A hand-swung lid should click into three positions. Its cam already has the notches; we need the piece that holds the ball plunger against it.

The plunger is bought: M10 × 1.5, 23 mm long, 45 N at most. It points level at the cam's axis, 17 mm out from an aluminium side plate. Take the plunger's height as zero. The cam's rim has 16 mm radius there, and the plunger's body must end 0.5 mm from it. The fitter sets that distance, then locks it with a 5 mm thin nut, and needs the socket at the plunger's back end.

The plate has two M4 threads, 25 mm behind the cam's axis, at −13 and −24 mm. It is 10 mm thick.

From +18 mm upward the cam carries a nose that sweeps a 30 mm radius, so keep below it. A hub turns from −47 mm down. Damp, washed hot. Five a year.

A plain block is enough: 28 × 14 × 40 mm, milled from 6061.

Its 14 mm thickness runs along the plunger. That leaves 2 mm to the cam's rim in front. Behind, after the 5 mm nut, 2.5 mm of plunger still stands out for the key. The M10 thread goes right through, so the plunger can be set from the back.

The block reaches 28 mm from the plate, 6 mm beyond the plunger's thread. It ends 10 mm above the plunger's axis, 8 mm under the sweeping nose.

The two M4 screws pass through the full 28 mm below the plunger, and 35 mm screws get 7 mm of thread in the plate. They sit only 11 mm apart, so the 45 N acting 18.5 mm above their middle turns the block on them: 45 × 18.5 / 11 = 76 N a screw, plus 22 N direct. Friction under a tight M4 holds that.

The model, in build123d:

```python
"""Detent holder. It stands on the plate at x = 0, with the cam toward -y; z = 0 lies 39 mm below the plunger's axis."""

from build123d import *

CLEAR = {3: 3.4, 4: 4.5, 5: 5.5, 6: 6.6}
INNER = 50
PLATE_T = 10
OUTER = INNER + PLATE_T
BLOCK_UPS = (-46, 76)
BLOCK_T = 20
PIVOT_X = 77
END_PLAY = 1
TABLE_UP = BLOCK_UPS[1] - BLOCK_T / 2
CAM_H = 30
CAM_UP = TABLE_UP - END_PLAY - CAM_H
DETENT_TRACK = 8
DETENT_D = 10
DETENT_UP = CAM_UP + DETENT_TRACK / 2
HOLDER = (28, 14, 40)
HOLDER_UP = 29
HOLDER_SCREWS = (15, 26)
ON = (Align.CENTER, Align.CENTER, Align.MIN)
X = Vector(1, 0, 0)
Y = Vector(0, 1, 0)


def pegs(points, way, d, length, mode=Mode.ADD):
    """Round bosses that start at the points and run along way."""
    with Locations(*[Plane(p, z_dir=way).location for p in points]):
        Cylinder(d / 2, length, align=ON, mode=mode)


def holes(points, way, d, depth):
    pegs(points, way, d, depth, Mode.SUBTRACT)


with BuildPart() as p:
    with Locations((0, 0, HOLDER_UP)):
        Box(*HOLDER, align=(Align.MIN, Align.CENTER, Align.CENTER))
    holes([(PIVOT_X - OUTER, -HOLDER[1] / 2, DETENT_UP)], Y, DETENT_D, HOLDER[1])
    holes([(0, 0, z) for z in HOLDER_SCREWS], X, CLEAR[4], HOLDER[0])

result = p.part
```
